Fixed tank for 22 L of clean water in a floor robot. Datum: centre line, drive axle (y = 0, + backward) and the deck it stands on (z = 0).

- A lift-out tank stands in the middle: 296 wide, 314 over its handle's rivets at z 255, from the front to y 84. Two fixed duct brackets at its rear corners, 60 wide at x ±116 and 158 high, reach back to y 86. Keep clear of them all.
- Room: y −150 to 327; half width 208 at the front, 215 from y −90 to 140, 189 at y 222, 138 at y 284, 85 at y 314; height 262.
- A 40 wide stop plate at y 264 and an emergency switch above it, 16 across and reaching forward to y 270, stand on the centre line. The switch sits in a cup of the rear cover, with its middle at z 129: 56 across at y 301, 64 at y 314.
- Filler: neck 32 across at (−187, 20), up to z 270 through a 38 hole in the tray above, bore 22.
- Floor fittings for 12 mm holes at (±184, −100), welded on; they hang in deck windows that run from 168 to 200 off the centre line and from y −116 to −70. Level probe, M12 × 1, in the top at (−184, −122).
- Water and detergent; 2,000 a year.

The free room is a horseshoe round the lift-out tank, so the tank takes that shape: two arms joined behind, 254 high. Its inner faces start 156 from the centre line and at y 88. A bay 68 wide in its back goes round the stop plate and the switch.

A closed, curved hollow like this can't be moulded round a core that comes out. Rotomoulding makes it in one piece, without a seam that could leak, at a mould cost that suits 2,000 a year. HDPE suits the process, resists detergent and can be spin-welded to its fittings.

The wall is 5 mm. The mould parts round the middle, and the sides lean 1 degree from there both ways. Edges at top and bottom have a 9 mm radius, so that the powder flows into them. The lean sets the inner faces back from 156 to 158 at the top, and with the rounded edge they clear the rivets, 157 from the centre line, by about 4 mm.

The filler and the three fitting holes are drilled afterwards, because rotomoulding can't hold them to size. The volume is estimated at 22.1 L, which leaves almost no reserve.

The part in FreeCAD (millimetres):

```python
"""Clean tank. Here z counts from the floor: the deck's top, z = 0 in the brief, lies at z = 216 (DECK_TOP)."""

import math
import FreeCAD as App
import Part
from FreeCAD import Vector

DRAFT = 1  # degrees, on moulded faces
DECK_Z, DECK_T = 211, 5
DECK_TOP = DECK_Z + DECK_T
CLEAN_Z, CLEAN_WALL, CLEAN_R, WELL_X, WELL_Y = (DECK_TOP, 470), 5, 9, 156, 88  # clean tank
CLEAN = [(0, WELL_Y), (WELL_X, WELL_Y, 10), (WELL_X, -146, 13), (205, -146, 13), (212, -90, 100), (212, 140, 200), (188, 222, 200), (138, 284, 150), (74, 314, 40), (34, 314, 13), (34, 262, 16), (0, 262)]
FILLER, FILLER_D, FILLER_BORE, FILLER_Z, GAUGE, OUTLET = (-187, 20), 32, 22, 486, (-184, -122), (-184, -100)
FITTING_D = 12
DRAIN = (-OUTLET[0], OUTLET[1])


def both(half):
    """The corners of an outline that is symmetric about u = 0, from those at u >= 0."""
    return [*half, *[(-c[0], *c[1:]) for c in half[::-1] if c[0]]]


def grown(corners, by):
    """The same outline, larger all round by so much."""
    points = [Vector(c[0], c[1], 0) for c in corners]
    hand = math.copysign(1, sum(a.cross(b).z for a, b in zip(points, points[1:] + points[:1])))
    out = []
    for k, c in enumerate(corners):
        a, b = (points[k] - points[k - 1]).normalize(), (points[(k + 1) % len(points)] - points[k]).normalize()
        p = points[k] + Vector(a.y + b.y, -a.x - b.x, 0) * (hand * by / (1 + a.dot(b)))
        r = c[2] if len(c) > 2 else 0
        out.append((p.x, p.y, r and max(r + by * hand * math.copysign(1, a.cross(b).z), 0.3)))
    return out


def outline(z, corners):
    """A closed wire at height z through corners (x, y, radius), each rounded by its radius."""
    points = [Vector(c[0], c[1], z) for c in corners]
    ends, edges = [], []
    for k, (p, c) in enumerate(zip(points, corners)):
        r = c[2] if len(c) > 2 else 0
        a, b = (points[k - 1] - p).normalize(), (points[(k + 1) % len(points)] - p).normalize()
        half = a.getAngle(b) / 2
        run = r / math.tan(half)
        ends.append((p + a * run, p + (a + b).normalize() * (r / math.sin(half) - r) if r else None, p + b * run))
    for (start, middle, end), following in zip(ends, ends[1:] + ends[:1]):
        if middle is not None:
            edges.append(Part.Arc(start, middle, end).toShape())
        if (following[0] - end).Length > 1e-5:
            edges.append(Part.LineSegment(end, following[0]).toShape())
    return Part.Wire(edges)


def drafted(start, end, corners, draft=DRAFT):
    """A prism that has these corners at its start and narrows toward its end."""
    tip = grown(corners, -abs(end - start) * math.tan(math.radians(draft)))
    return Part.makeLoft([outline(start, corners), outline(end, tip)], True, True)


def rod(start, end, u, v, d, draft=0):
    """A round bar, hole or boss of diameter d at its start; with draft it narrows toward its end."""
    base, long = Vector(u, v, start), end - start
    if draft:
        return Part.makeCone(d / 2, d / 2 - long * math.tan(math.radians(draft)), long, base)
    return Part.makeCylinder(d / 2, long, base)


def holes(start, end, places, d):
    return [rod(start, end, u, v, d) for u, v in places]


def clean_room(depth):
    """A horseshoe round the lift-out tank, drafted both ways from its middle, depth into its wall."""
    (low, high), corners = CLEAN_Z, grown(both(CLEAN[1:-1]), -depth)
    middle, bottom, top = (low + high) / 2, low + depth, high - depth
    room = drafted(middle, bottom, corners).fuse(drafted(middle, top, corners)).removeSplitter()
    ends = [e for e in room.Edges if min(abs(e.CenterOfMass.z - bottom), abs(e.CenterOfMass.z - top)) < 0.01]
    room = room.makeFillet(CLEAN_R - depth, ends)
    neck = rod(high - CLEAN_R, FILLER_Z - depth, *FILLER, FILLER_D - 2 * depth, DRAFT)
    return room.fuse(neck).removeSplitter().Solids[0]


low, high = CLEAN_Z
tank = clean_room(0)
tank = tank.cut([clean_room(CLEAN_WALL), rod(high - CLEAN_WALL - 1, high - 1, *FILLER, FILLER_BORE + 5, 45)]).removeSplitter()
tank = tank.cut([
    rod(high - CLEAN_R, FILLER_Z, *FILLER, FILLER_BORE),
    rod(high - CLEAN_R, high, *GAUGE, FITTING_D),
    *holes(low, low + CLEAN_R, [OUTLET, DRAIN], FITTING_D),
]).removeSplitter()

result = tank
Part.show(result)
```
